An underwater vehicle's round housing has to be tied to the plate above it. Two of these pieces do so, four a year.

- Housing tube: 217 mm outside, lying level, its axis 138 mm below the plate's underside. Flanges of 265 mm at its ends stop anything from being slid on lengthwise, so the piece must go on from above.
- Plate: two 4.5 mm holes, 26 mm each side of the axis.
- Two straps, 6 mm thick, close the ring from below. They overlap this piece from 12 mm below the axis to 80 mm above it, and should lie flush. Their M6 bolts stand on a radius of 117.5 mm, level with the axis and 36 degrees above it on each side. Under the tube the straps end 1 mm apart and are not joined.
- When the vehicle is lifted by the plate, each piece carries half of an 8 kg housing, 40 N.
- The housing also stands on two saddles, screwed to a deck that hangs from the same plate by four posts.
- Fresh water. The tube is plastic and must not be scored.

The piece is an arch milled from 12 mm HDPE, which is soft against the tube and takes up almost no water. Its bore has a radius of 109 mm, 0.5 mm clear. The arch must reach 12 mm below the axis to meet the straps, where a round bore would close in again. So the legs run on straight, 218 mm apart, and the arch drops over the tube.

Each leg is milled down to 6 mm over the overlap, and the strap fills the other 6 mm. At a bolt hole 23.5 - 6.6 = 16.9 mm of width is left, so the direct pull of 20 N a leg gives 20 / (16.9 x 6) = 0.2 MPa. Bending gives far more. As the straps are not joined, each side's 20 N acts near the middle of the tube, 99 mm from the leg's section at the upper bolt hole: 20 x 99 = 1980 N mm. The hole lies off the middle of the leg's width and leaves a section modulus of about 440 mm3, so bending adds 4.5 MPa, 4.7 MPa in all. HDPE yields at about 25 MPa.

Stiffness and thread depth matter more than strength here. With a modulus of 900 MPa, the tube would sag some 7 mm if it hung on these pieces and their straps alone; the saddles under it prevent that.

A head 70 mm wide rises to the plate. Two M4 threads, 14 mm deep, are tapped into its top edge, in the middle of the thickness. Two further 6.6 mm holes lie in the crown.

The model, in CadQuery:

```python
"""Housing yoke. x and y from the housing's axis. Its legs run on straight, so that it drops over the barrel."""

import math
import cadquery as cq

POST_L = 275
M6 = 6.6
AXIS_Z = 137
TUBE_D = 217
FLANGE_D = 265
BOLT_R, BOLTS = 117.5, 10
SADDLE_T = 12
YOKE_W = 70
YOKE_SCREW = 26
YOKE_LAP, STRAP_T = (-12, 80), 6  # two straps close each yoke to a ring; they lap it between these heights over the housing's axis
TAP_DEEP = 14  # of blind M4 threads
SIDES = (1, -1)


def polar(radius, count, start=0):
    return [(radius * math.cos(a := math.radians(start + 360 * k / count)), radius * math.sin(a)) for k in range(count)]


def drilled(places, points, d, depth):
    """Holes to cut from the part, from each point along the normal of the workplane."""
    return places.pushPoints(points).circle(d / 2).extrude(depth, combine=False)


def tapped(part, places, points, d, depth, pitch):
    """Blind threads in the part, with the core hole three pitches deeper."""
    part = part.cut(drilled(places, points, d, depth))
    return part.cut(drilled(places, points, d - pitch, depth + 3 * pitch))


REAR_BOLTS = polar(BOLT_R, BOLTS)

top, (low, high) = POST_L - AXIS_Z, YOKE_LAP
bore = TUBE_D / 2 + 0.5

yoke = (
    cq.Workplane("XY")
    .circle(FLANGE_D / 2)
    .extrude(SADDLE_T)
    .union(cq.Workplane("XY").center(0, top / 2).rect(YOKE_W, top).extrude(SADDLE_T))
    .edges("|Z")
    .edges(cq.selectors.BoxSelector((-YOKE_W, 100, -1), (YOKE_W, top - 1, SADDLE_T + 1)))
    .fillet(4)
)
barrel = (
    cq.Workplane("XY")
    .moveTo(-bore, -top)
    .lineTo(-bore, 0)
    .threePointArc((0, bore), (bore, 0))
    .lineTo(bore, -top)
    .close()
    .extrude(SADDLE_T)
)
above = cq.Workplane("XY").box(2 * FLANGE_D, FLANGE_D - low, SADDLE_T, centered=(True, False, False)).translate((0, low, 0))
bolts = (
    cq.Workplane("XY")
    .pushPoints([p for p in REAR_BOLTS if p[1] > low])
    .circle(M6 / 2)
    .extrude(SADDLE_T)
)
laps = (
    cq.Workplane("XY")
    .box(2 * FLANGE_D, high - low, STRAP_T, centered=(True, False, False))
    .translate((0, low, SADDLE_T - STRAP_T))
)
yoke = yoke.cut(barrel).intersect(above).cut(bolts).cut(laps)
yoke = tapped(
    yoke,
    cq.Workplane("XZ", origin=(0, top, SADDLE_T / 2)),
    [(side * YOKE_SCREW, 0) for side in SIDES],
    4,
    TAP_DEEP,
    0.7,
)

result = yoke
```
